Hold one motor and one rotor shaft of a toy quadcopter in mesh, with no adjustment on the line. Heights are from the body's seam, distances from the rotor's axis.

- Motor: inboard of the shaft, can 8.5 x 20 mm, face at −4.1, pinion down, pushed in from above by hand. Peak torque 1.05 mN m. Its leads come down on the side away from the shaft.
- Gears: run 11.2 mm apart, just below the lower bush.
- Bushes, bore 2 mm: the upper is 5 x 3 mm, top at +15.8. The lower is 4 x 3 mm, its flange against a face at −1.6.
- Body: two 1.4 mm screws, 4.4 mm outboard and ±12 mm across, clamp whatever lies between −1.6 and 0. Three ribs on a 7.14 mm circle grip the upper end, at +15.
- From +8 up, less than 1 mm is free at the can's sides.

The rotor turns at up to 7,500 rpm; expect 40 °C. Yearly need: 400,000.

Gear distance must come out of the mould, so a single injection moulding carries all three seats, and one mould half forms them. Glass-filled nylon gives it stiffness.

The motor sits in a sleeve, 11 mm across, that ends at +5, below the tight part of the pod. A slit right through it lets two jaws spring open. Four straight lands grip the can 0.22 mm tight, and only the relief between them is drafted. The leads pass down the slit, and two feet stop the can at −4.1.

The motor's spread sleeve and the bearing play push the gears apart under load. The motor's seat is therefore moulded at 11.05 mm, not 11.2.

A tube joins the bush seats, each 0.04 mm tight. It is 7.2 mm across at the top, so the body's ribs grip it by 0.08 mm, and it widens downward by 1 degree a side. Two forked ears, 1.6 mm thick, lie under the screws.

The part in CadQuery (millimetres):

```python
"""Gear housing. One moulding holds the motor and both bushes; the pod's screws clamp its forked ears. The sleeve is slit right through,
so a thumb pushes the motor in or out, and the motor's leads run down between the lips of the slit.
Heights here are above the craft's floor, with the seam at 32. The rotor's axis is at x = y = 0, and x points outboard."""

import math
import cadquery as cq

WALL = 1.0
SEAM = 32
NECK_TOP = 47.5
CLEARANCE = 1.7
EAR_U, EAR_W, EAR_WIDE, EAR_THICK, EAR_TIP = 4.4, 12, 3.8, 1.6, 0.6
EAR_Z = SEAM - EAR_THICK
MODULE = 0.35
PINION_TEETH = 9
GEAR_TEETH = 55
MESH_CLOSE = 0.07
CENTRES = MODULE * (PINION_TEETH + GEAR_TEETH) / 2 - MESH_CLOSE
MOTOR_D = 8.5
MOTOR_Z = 27.9
SLEEVE_D, SLEEVE_TOP, SLEEVE_GRIP, SLEEVE_SLIT, SLEEVE_LIPS = 11, 37, 0.22, 1.5, 6.7
SEAT_SHIFT = 0.08  # the motor's seat lies so far toward the shaft, for only its two jaws give
LAND_WIDE, LAND_RELIEF, LAND_ANGLES = 1.8, 0.3, (30, 120)
BUSH_LONG = 3
BUSH_PROUD = 0.3
BUSH_PRESS = 0.04
UPPER_BUSH_D = 5
LOWER_BUSH_D = 4
BUSH_FLANGE = 0.5
TUBE_D = 7.2
ADAPTER_Z = NECK_TOP + BUSH_PROUD
SIDES = (1, -1)


def tan(degrees):
    return math.tan(math.radians(degrees))


EAR_REACH, EAR_ANGLE = math.hypot(EAR_U, EAR_W), math.degrees(math.atan2(EAR_W, EAR_U))


def pins(spots, d, z0, z1, draft=0.0):
    """Round posts or holes, d across at z0, that narrow toward z1."""
    end = d - 2 * abs(z1 - z0) * tan(draft)
    low, high = (d, end) if z1 > z0 else (end, d)
    if draft:
        pin = cq.Solid.makeCone(low / 2, high / 2, abs(z1 - z0))
    else:
        pin = cq.Solid.makeCylinder(d / 2, abs(z1 - z0))
    return cq.Workplane(origin=(0, 0, min(z0, z1))).pushPoints(spots).eachpoint(lambda loc: pin.moved(loc), True)


def pad(x, y, wide, long, z0, z1, draft=1.0):
    """A drafted block, wide x long at z0, that narrows toward z1."""
    less = 2 * abs(z1 - z0) * tan(draft)
    return (
        cq.Workplane(origin=(x, y, z0))
        .rect(wide, long)
        .workplane(offset=z1 - z0)
        .rect(wide - less, long - less)
        .loft(ruled=True)
    )


def motor_feet():
    """The sleeve's outer side runs on down past the gear, and ends in two feet under the motor's rim."""
    return pins([(-CENTRES, 0)], SLEEVE_D, EAR_Z, MOTOR_Z - WALL, 3.5).intersect(
        pad(-CENTRES - 5.1, 0, 5, 6.2, EAR_Z, MOTOR_Z - WALL, 3)
    )


def motor_seat():
    """A drafted bore with four straight lands: two at the sleeve's root locate the motor, and one on each jaw presses it against them."""
    seat = pins([(-CENTRES, 0)], MOTOR_D + LAND_RELIEF, MOTOR_Z, SLEEVE_TOP, -1)
    land = pad(MOTOR_D / 2, 0, 2, LAND_WIDE, MOTOR_Z, SLEEVE_TOP)
    for angle in LAND_ANGLES:
        for side in SIDES:
            seat = seat.cut(land.rotate((0, 0, 0), (0, 0, 1), side * angle).translate((-CENTRES, 0, 0)))
    return seat.union(pins([(SEAT_SHIFT - CENTRES, 0)], MOTOR_D - SLEEVE_GRIP, MOTOR_Z, SLEEVE_TOP))


motor, axis = [(-CENTRES, 0)], [(0, 0)]
lower, upper, lower_top = LOWER_BUSH_D - BUSH_PRESS, UPPER_BUSH_D - BUSH_PRESS, EAR_Z + BUSH_LONG - BUSH_FLANGE + 0.1

ear = (
    cq.Workplane(origin=(0, 0, EAR_Z))
    .box(EAR_REACH + EAR_TIP, EAR_WIDE, EAR_THICK, centered=(False, True, False))
    .cut(cq.Workplane(origin=(EAR_REACH + 1, 0, EAR_Z)).slot2D(2 + CLEARANCE, CLEARANCE).extrude(EAR_THICK))
)
housing = cq.Workplane(origin=(-CENTRES / 2, 0, EAR_Z)).box(CENTRES, 6, EAR_THICK, centered=(True, True, False))
for side in SIDES:
    housing = housing.union(ear.rotate((0, 0, 0), (0, 0, 1), side * EAR_ANGLE))

housing = (
    housing.union(pins(axis, TUBE_D, NECK_TOP, EAR_Z, -1))
    .union(pins(motor, SLEEVE_D, EAR_Z, SLEEVE_TOP, 1))
    .union(motor_feet())
    .union(pad(1.1 - CENTRES - SLEEVE_LIPS, 0, 2.2, SLEEVE_SLIT + 2.2, EAR_Z, SLEEVE_TOP - 1, 0.6))
    .union(pad(-CENTRES / 2 + 0.6, 0, 4.4, 1.1, SEAM, SLEEVE_TOP - 1, 0.6))
    .cut(motor_seat())
    .cut(pad(-CENTRES - SLEEVE_LIPS, 0, 2 * SLEEVE_LIPS, SLEEVE_SLIT - 0.15, MOTOR_Z - 2, SLEEVE_TOP + 1, -0.6))
    # One stepped bore: the lower bush's seat, a drafted length, and the upper bush's seat
    .cut(pins(axis, lower, EAR_Z, lower_top))
    .cut(pins(axis, lower, lower_top, NECK_TOP, -1))
    .cut(pins(axis, upper, ADAPTER_Z - BUSH_LONG, NECK_TOP))
    # Lead-ins
    .cut(pins(motor, MOTOR_D + 0.5, SLEEVE_TOP, SLEEVE_TOP - 1, 25))
    .cut(pins(axis, lower + 0.4, EAR_Z, EAR_Z + 0.6, 30))
    .cut(pins(axis, upper + 0.4, NECK_TOP, NECK_TOP - 0.6, 30))
)

result = housing
```
